Three of these hold a 2 mm slide plate above the deck, where carriers pass from one track module to the next. The plate's top has to lie 0.2 mm below the belts beside it, which puts its underside 60.8 mm above the deck's top.

Deck and plate have 4.5 mm holes in line at each place. The deck is 8 thick, and M4 screws of 16 come up through it. From above come M4 screws, which enter the part by 7 to 10 mm. The load is small: a motor and wheel of about 0.4 kg, and carriers of 70 g. Sample fluid may drip on it. The yearly need is 300.

Only the length matters to the carriers: a plate that stood proud of the belts would catch them. So the spacer is turned from 6061 aluminium bar and both ends are faced, 60.8 mm apart. Aluminium stands the drips without a coat.

Both ends have an M4 thread 11.5 deep. That takes the 10 mm that the longest upper screw enters, and the 8 mm that the lower one has left after the deck. Solid metal remains between the two holes.

A diameter of 12 gives a flat seat round the 4.5 mm holes, and is far stronger than this load asks.

CAD program (OpenSCAD, mm):

```openscad
// Port spacer.

$fn = 96;

FRAME = 2;
DECK_Z = 772;
BELT_Z = 835;
SLIDE_Z = BELT_Z - 0.2;
POST_D = 12;
SPACER_THREAD = 11.5;
THREAD = 4;
PITCH = 0.7;
eps = 0.01;

// Tapped to depth, and drilled three pitches deeper.
module blind_thread(size, pitch, depth) {
    drill = size - pitch;
    drilled = depth + 3 * pitch;
    rotate_extrude()
        polygon([
            [0, -eps],
            [size / 2, -eps],
            [size / 2, depth],
            [drill / 2, depth],
            [drill / 2, drilled],
            [0, drilled + 0.3 * drill]
        ]);
}

diameter = POST_D;
length = SLIDE_Z - FRAME - DECK_Z;

difference() {
    cylinder(d = diameter, h = length);
    blind_thread(THREAD, PITCH, SPACER_THREAD);
    translate([0, 0, length])
        mirror([0, 0, 1])
            blind_thread(THREAD, PITCH, SPACER_THREAD);
}
```
